Two of these shafts move the discs of a cycloidal reducer. Heights run from the outer face of the lower bearing's inner ring.
- Tapered bearings of 15 mm bore, inner rings at 0 to 11 and 35 to 46 mm, each with a 1 mm thrust washer of 16 mm bore on its inner side.
- Between 12 and 34 mm, two discs of 10.85 mm orbit with 1.3 mm throw, opposite each other. Their caged rollers, 24 mm inside and 9 mm long, run directly on the shaft.
- A gear of 23.1 mm pitch radius sits at 60.5 to 66 mm and must come off upwards. It rests on a sleeve of 15.1 mm bore, which stands on the upper inner ring at 46 to 60.5 mm. Its hole is an involute spline: 12 teeth, module 1, 20 degrees, profile shift 0.375, 11.8 mm inside and 15 mm across the roots. It is timed to the throw within 0.06 degrees.
- Loads: 27 N m through the gear in an emergency stop; about 3.7 kN on each disc's rollers at the rated load.
- Room from -2.5 to 73 mm.
- 4,000 a year, up to 2,600 rpm.

Rollers on the bare shaft need a carburised surface, so the steel is 16MnCr5. The shaft is turned, hobbed, hardened and ground.

Each eccentric is 24 mm across and 10.5 wide, so a 9 mm roller lies wholly on its track. A 1 mm waist between them lets the grinding wheel run out.

Under the spline the shaft narrows to 10.2 mm, just below the spline's root, so the hob runs free. This is the thinnest place. In an emergency stop 27 N m gives 130 MPa of shear. The tooth force, about 1.2 kN at 13.75 mm from the neck's lower end, adds some 165 MPa of bending. Hardened steel carries that.

Above the gear the tip is 14 mm with a circlip groove, which lets the gear come off.

Centre holes at both ends carry the shaft for grinding. A 2 mm hole in the foot, in line with the throw, clocks it for hobbing and for grinding the eccentrics. It can't time spline to eccentrics closely enough: at its 4.5 mm radius, 0.06 degrees is only 0.005 mm, which a pin's play alone can use up. So hobbing leaves stock on the spline's flanks, and they are ground last, with the shaft clocked by a gauge run right round both ground eccentrics.

CAD program (build123d, mm):

```python
"""Crankshaft."""

from math import acos, cos, degrees, hypot, pi, radians, sin, tan
from build123d import *

EDGE = 0.5  # lead-in and broken edge
TIGHT = 0.01  # k5 to m5 journal in a bearing's ring
DRILL_POINT = 140
SEAT_ROOT_R = 0.5  # where the journals meet the eccentrics
PRESSURE_ANGLE = 20
BACKLASH = 0.025
THROW = 1.3
MAIN_OUTER_W = 14
TAPER_BORE = 15
CONE_W = 11
ECCENTRIC_D = 24
ROLLER_PLAY = 0.006  # the rollers' play, taken off the eccentrics; the rollers' grade sets it
WASHER_T = 1
HOUSING_H = 64
PIN_RING_W = 22
PIN_RING_TOP = HOUSING_H - MAIN_OUTER_W
PIN_RING_FOOT = PIN_RING_TOP - PIN_RING_W
HOUSING_Z = 4  # the housing's foot, above the reducer's output face
DISCS_Z = HOUSING_Z + PIN_RING_FOOT
SPUR_Z, CRANK_TOP = 80.5, 90
CRANK_Z = DISCS_Z - WASHER_T - CONE_W
CRANK_L = CRANK_TOP - CRANK_Z
ECCENTRIC_FOOT = DISCS_Z - CRANK_Z
ECCENTRIC_TOP = ECCENTRIC_FOOT + PIN_RING_W
CORE_D, WAIST_W, WAIST_EDGE = 20.5, 1, 0.1  # the grinding wheel runs out between the eccentrics; the rollers stay clear of this edge
ECCENTRIC_W = (PIN_RING_W - WAIST_W) / 2
CENTRE_HOLE_D = 3  # the crank is ground between centres
DRIVER_D, DRIVER_R, DRIVER_L = 2, 4.5, 3  # a hole in the foot, in line with the eccentrics, clocks it for hobbing and grinding
SPLINE_MODULE, SPLINE_TEETH, SPLINE_SHIFT = 1, 12, 0.375  # an involute spline with the gear hob's 20 degree flanks
SPLINE_TIP_D = SPLINE_MODULE * (SPLINE_TEETH + 2 + 2 * SPLINE_SHIFT)
SPUR_T = 5.5
SPLINE_FOOT = SPUR_Z - CRANK_Z
JOURNAL_TOP = ECCENTRIC_TOP + WASHER_T + CONE_W + 1
RUNOUT_D, RUNOUT_CONE = 10.2, 2.5  # the hob runs out under the spline
CRANK_TIP_D = 14
SHAFT_GROOVE_D = 13.4
SHAFT_GROOVE_W = 1.1
GROOVE_FOOT = SPLINE_FOOT + SPUR_T + 0.1  # end play of the gear


class Radius(float):
    """Marks a corner as rounded; a plain number there is a chamfer."""


LOWER_JOURNAL = [(TAPER_BORE + TIGHT, 0, EDGE), (TAPER_BORE + TIGHT, ECCENTRIC_FOOT, Radius(SEAT_ROOT_R))]
UPPER_JOURNAL = [
    (TAPER_BORE + TIGHT, ECCENTRIC_TOP, Radius(SEAT_ROOT_R)), (TAPER_BORE + TIGHT, JOURNAL_TOP), (RUNOUT_D, JOURNAL_TOP + RUNOUT_CONE),
    (RUNOUT_D, SPLINE_FOOT - RUNOUT_CONE), (SPLINE_TIP_D, SPLINE_FOOT),
    (SPLINE_TIP_D, GROOVE_FOOT), (SHAFT_GROOVE_D, GROOVE_FOOT),
    (SHAFT_GROOVE_D, GROOVE_FOOT + SHAFT_GROOVE_W), (CRANK_TIP_D, GROOVE_FOOT + SHAFT_GROOVE_W), (CRANK_TIP_D, CRANK_L, EDGE)]
CENTRE_HOLE_L = CENTRE_HOLE_D / 2 / tan(radians(30))
CENTRE_HOLES = [(CENTRE_HOLE_D, 0), (0, CENTRE_HOLE_L), (0, CRANK_L - CENTRE_HOLE_L), (CENTRE_HOLE_D, CRANK_L)]
ECCENTRIC_OUTSIDE = [(ECCENTRIC_D - ROLLER_PLAY, 0, 0.3), (ECCENTRIC_D - ROLLER_PLAY, ECCENTRIC_W, WAIST_EDGE)]


def polar(r, angle):
    return r * cos(radians(angle)), r * sin(radians(angle))


def chamfered(corners):
    """The points of a closed outline with its chamfers laid in; rounded corners keep their radius."""
    points = []
    for k, (d, z, *edge) in enumerate(corners):
        if not edge or isinstance(edge[0], Radius):
            points.append((d, z, *edge))
            continue
        for to_d, to_z, *_ in (corners[k - 1], corners[(k + 1) % len(corners)]):
            share = edge[0] / hypot((to_d - d) / 2, to_z - z)
            points.append((d + (to_d - d) * share, z + (to_z - z) * share))
    return points


def half_section(outside, inside=None):
    """The half section of a turned piece, in the XZ plane; solid if it has no inside."""
    inside = inside or [(0, outside[0][1]), (0, outside[-1][1])]
    points = chamfered(outside + inside[::-1])
    face = Face(Wire.make_polygon([(d / 2, 0, z) for d, z, *_ in points]))
    for d, z, radius in (point for point in points if len(point) == 3):
        face = face.fillet_2d(radius, [face.vertices().sort_by_distance((d / 2, 0, z))[0]])
    return face


def drilled(d, depth, mouth=EDGE, thread=0, thread_l=0):
    """The solid of a blind hole from z = 0 down: chamfer, thread, full diameter and the drill's point."""
    top = thread or d
    steps = [(thread / 2, -thread_l), (d / 2, -thread_l)] if thread else []
    point = depth + d / 2 / tan(radians(DRILL_POINT / 2))
    outline = [(0, 0), (top / 2 + mouth, 0), (top / 2, -mouth), *steps, (d / 2, -depth), (0, -point)]
    return Solid.revolve(Face(Wire.make_polygon([(r, 0, z) for r, z in outline])), 360, Axis.Z)


def flank(module, teeth, r, shift=0, backlash=BACKLASH):
    """Half the angle, in degrees, of an involute tooth at the radius r."""
    angle = radians(PRESSURE_ANGLE)
    base_r = module * teeth / 2 * cos(angle)
    roll = acos(min(base_r / r, 1))
    thickness = module * (pi / 2 + 2 * shift * tan(angle)) - backlash
    return degrees(thickness / (module * teeth) + tan(angle) - angle - tan(roll) + roll)


def tooth_gaps(module, teeth, shift=0, backlash=BACKLASH):
    """The gaps that a hob leaves, with round roots; a tooth stands on +X."""
    root_r = module * (teeth / 2 + shift - 1.25)
    radii = [root_r + module * rise for rise in (0.3, 0.7, 1.2, 1.8, 2.35)]
    side = [(r, 180 / teeth - flank(module, teeth, r, shift, backlash)) for r in radii]
    left, right = ([Vector(polar(r, way * half)) for r, half in side] for way in (1, -1))
    outside = Vector(radii[-1] + module, 0)
    gap = Face(Wire([
        Edge.make_three_point_arc(right[0], (root_r, 0), left[0]), Edge.make_spline(left),
        Edge.make_line(left[-1], outside), Edge.make_line(outside, right[-1]), Edge.make_spline(right[::-1])]))
    return [gap.rotate(Axis.Z, 360 * (k + 0.5) / teeth) for k in range(teeth)]


with BuildPart() as crank:
    core = [(CORE_D, ECCENTRIC_FOOT), (CORE_D, ECCENTRIC_TOP)]
    revolve(half_section(LOWER_JOURNAL + core + UPPER_JOURNAL, CENTRE_HOLES), Axis.Z)
    with Locations((0, 0, (ECCENTRIC_FOOT + ECCENTRIC_TOP) / 2)):  # waist
        Torus(CORE_D / 2, WAIST_W / 2, mode=Mode.SUBTRACT)
    with BuildPart(mode=Mode.PRIVATE) as eccentric:
        revolve(half_section(ECCENTRIC_OUTSIDE), Axis.Z)
    with Locations(Pos(THROW, 0, ECCENTRIC_FOOT), Pos(-THROW, 0, ECCENTRIC_TOP) * Rot(180, 0, 0)):
        add(eccentric.part)
    with Locations((DRIVER_R, 0, 0)):
        add(drilled(DRIVER_D, DRIVER_L, 0.2), rotation=(180, 0, 0), mode=Mode.SUBTRACT)
    with BuildSketch(Plane.XY.offset(SPLINE_FOOT - RUNOUT_CONE)):
        add(tooth_gaps(SPLINE_MODULE, SPLINE_TEETH, SPLINE_SHIFT, 0))
    extrude(amount=CRANK_L - SPLINE_FOOT + RUNOUT_CONE, mode=Mode.SUBTRACT)

result = crank.part
```
